- Keeps two ball bearings in their housing when a thruster's propeller pushes the shaft toward the motor.
- Datum: the housing's end face, 47 mm across. The bearings' outer rings, 28 mm across, end flush with it.
- The inner rings, 17.1 mm across, and a shaft collar of 15 mm turn at 3,700 rpm and must not be touched.
- The housing has three M3 threads on a 38 mm circle, 120 degrees apart.
- The motor's rotor, 29.8 mm across, is already on the shaft when the screws go in, so they and their key must pass beside it.
- The motor's windings begin 5 mm from the datum.
- Load: 700 N away from the housing, through the outer rings.
- Dry inside, with some grease. 500 a year.

Only 5 mm is free in front of the windings, so this is a flat ring with sunk screws. At 3 mm thick it leaves 2 mm clear, and it still holds the whole head of a countersunk M3 screw.

The bore is 24 mm. It laps the outer ring by 2 mm all round and stays 3.4 mm clear of the inner ring. The outside matches the housing at 47 mm, which puts metal beyond the screws for the ring to lever on.

Each screw takes 233 N, or 46 MPa on 5 mm2 of thread; levering on the rim could raise that to about 110 MPa. The ring sees bending between bearing and screws, over a lever of about 6 mm, which 6061-T6 carries at this thickness.

It is turned from bar, drilled and countersunk in a jig, and tumbled. In the dry housing it needs no coating.

CAD program (build123d, mm):

```python
"""Bearing retainer."""

import math
from build123d import *

EDGE = 0.3  # edge break
M3_CLEAR, M3_SINK = 3.4, 6.72  # ISO 10642 heads
RETAINER_D, RETAINER_BORE, RETAINER_T, RETAINER_PCD = 47, 24, 3, 38  # its screws pass beside the rotor


def polar(r, degrees):
    return r * math.cos(math.radians(degrees)), r * math.sin(math.radians(degrees))


def turns(count, first=0):
    return [first + 360 * k / count for k in range(count)]


def section(outside, inside=()):
    """The half section of a round piece from its outer and inner profile, both listed with z rising."""
    inside = inside or [(0, outside[0][1]), (0, outside[-1][1])]
    at = lambda p: (p[0] / 2, p[1])
    with BuildSketch(Plane.XZ) as half:
        with BuildLine():
            for profile in (outside, inside):
                for a, b in zip(profile, profile[1:]):
                    RadiusArc(at(a), at(b), -b[2]) if len(b) > 2 else Line(at(a), at(b))
            for end in (0, -1):
                if math.dist(at(outside[end]), at(inside[end])) > 1e-6:
                    Line(at(outside[end]), at(inside[end]))
        make_face()
    return half.sketch


RETAINER_HOLES = [polar(RETAINER_PCD / 2, a) for a in turns(3)]


def ring_profiles(d, bore, t):
    return ([(d - 2 * EDGE, 0), (d, EDGE), (d, t - EDGE), (d - 2 * EDGE, t)],
            [(bore + 2 * EDGE, 0), (bore, EDGE), (bore, t - EDGE), (bore + 2 * EDGE, t)])


with BuildPart() as retainer:
    revolve(section(*ring_profiles(RETAINER_D, RETAINER_BORE, RETAINER_T)), Axis.Z)
    with Locations(*[(x, y, RETAINER_T) for x, y in RETAINER_HOLES]):
        CounterSinkHole(M3_CLEAR / 2, M3_SINK / 2, RETAINER_T, counter_sink_angle=90)

result = retainer.part
```
